Two functions of a robot vacuum, start and return home, are worked by pressing either end of one control on its top. The datum is the top frame's upper face, midway between two soft switches 22 mm apart. Their buttons end 9.9 mm below the datum, have 1 mm of travel, and are reached through 5 mm holes. The frame is relieved by 0.9 mm under the control, except for the middle 14 mm. A cover disc lies above, its face at 3.5 mm, with a round-ended opening of 43.8 by 18.8 mm; across the opening's middle runs a groove in its underside, 2.2 mm wide, 25 mm long and with its roof at 1.6 mm. A finger may press an end with 20 N. Indoor use, 40,000 a year.

One rocker does the work of two keys. It is moulded in polycarbonate, which is tough enough for its slim plungers. It stands repeated bending poorly, but they are mainly pressed endwise.

The plate is 43 by 18 mm, which leaves 0.4 mm all round, and stands 0.3 mm proud so that a finger finds it. Two pivots, 1.6 mm wide, stand on the frame and reach out under the disc's groove, so the disc traps the strip without screws.

The plungers are 11.4 mm long and, with the pivots 0.05 mm above the frame, press each switch by 0.2 mm. A tilt of 3.8 degrees uses up the other 0.8 mm, and the switch ends the stroke. The ends then dip 0.13 mm below the frame's face, into its relief.

The 0.2 mm removes rattle only if the disc holds the strip down. With pivots level with the plate's underside, the groove's roof would be 0.3 mm above them, too high to do so: the buttons would lift the strip by 0.2 mm and leave it 0.1 mm loose. The pivots' ends beyond the plate are therefore 0.2 mm higher, with their tops 1.5 mm above the frame; the buttons lift the strip by only 0.1 mm, and the disc keeps both switches pressed by the other 0.1 mm.

With 20 N at one end, the 2.5 mm plate bends over the plunger with 20 × 10.5 = 210 N mm, or 11 MPa.

The part in build123d (millimetres):

```python
"""Key strip. A rocker: one end starts and stops the robot, the other sends it home.
z runs up from the floor; the datum, the top frame's upper face, is at z = 75.5."""

from build123d import *

LEFT, RIGHT = SIDES = (-1, 1)
WALL = 2.0
DRAFT = 1.0
RIB_DRAFT = 0.6
FRAME_Z = 73.5
FRAME_TOP = FRAME_Z + WALL
DISC_Z = 79
KEY_X, KEY_LENGTH, KEY_WIDTH, KEY_PITCH = -113, 43, 18, 22
KEY_PRELOAD = 0.2
KEY_Z = FRAME_TOP + 1.3
BOARD_Z = 59
BOARD_T = 1.6
BOARD_TOP = BOARD_Z + BOARD_T
CUT = Mode.SUBTRACT


def both(*places):
    """Each place on the left and on the right."""
    return [(x, side * y) for x, y in places for side in SIDES]


KEYS = [(KEY_X + way * KEY_PITCH / 2, 0) for way in SIDES]


def pads(length, width, *places, r=0):
    with BuildSketch() as s:
        with Locations(*(places or [(0, 0)])):
            RectangleRounded(length, width, r) if r else Rectangle(length, width)
    return s.sketch


def disc(d, *places, bore=0):
    with BuildSketch() as s:
        with Locations(*(places or [(0, 0)])):
            Circle(d / 2)
            if bore:
                Circle(bore / 2, mode=CUT)
    return s.sketch


def slot(length, width, at=(0, 0), turn=0):
    with BuildSketch() as s:
        with Locations(at):
            SlotOverall(length, width, rotation=turn)
    return s.sketch


def level_edges(shape, z):
    return shape.edges().filter_by(lambda e: all(abs((e @ t).Z - z) < 1e-4 for t in (0, 0.4, 1)))


def coved(solid, z, radius, way=1):
    """The solid with a cove round its foot, where it stands on a level face, or hangs from one."""
    ground = Solid.extrude(Face.make_rect(800, 800, Plane.XY.offset(z)), (0, 0, -way * 2 * WALL))
    standing = solid.fuse(ground).solid()
    return standing.fillet(radius, [e for e in level_edges(standing, z) if e.length < 799]).cut(ground).solid()


def slab(sketch, z0, z1, draft=0, on=Plane.XY, root=0, tip=0):
    """The sketch extruded from z0 to z1, its sides leaning in by the draft on the way.
    root: the radius that blends it into the face that it stands on. tip: the radius round its far end."""
    way, solids = 1 if z1 > z0 else -1, []
    for face in sketch.faces():
        solid = Solid.extrude(face.moved(Pos(0, 0, z0)), (0, 0, z1 - z0))
        if draft:
            solid = solid.draft([f for f in solid.faces() if abs(f.normal_at().Z) < 0.5], Plane((0, 0, z0), z_dir=(0, 0, way)), draft)
        if tip:
            solid = solid.fillet(tip, level_edges(solid, z1))
        if root:
            solid = coved(solid, z0, root, way)
        solids.append(solid.moved(on.location))
    return Part(solids) if len(solids) > 1 else solids[0]


def rise(sketch, z0, z1, draft=0, on=Plane.XY, root=0, tip=0):
    add(slab(sketch, z0, z1, draft, on, root, tip))


with BuildPart() as p:
    rise(slot(KEY_LENGTH, KEY_WIDTH), KEY_Z, DISC_Z + 0.3, DRAFT)
    fillet(p.edges().group_by(Axis.Z)[-1], 0.5)
    rise(pads(1.6, 4.4, *both((0, KEY_WIDTH / 2 + 0.8))), FRAME_TOP + 0.05, KEY_Z + 0.2)  # pivots; their ends stand higher than the plate's underside, so that the disc keeps the switches pressed
    rise(disc(3.2, *[(x - KEY_X, y) for x, y in KEYS]), KEY_Z, BOARD_TOP + 5 - KEY_PRELOAD, RIB_DRAFT)  # plungers

result = p.part
```
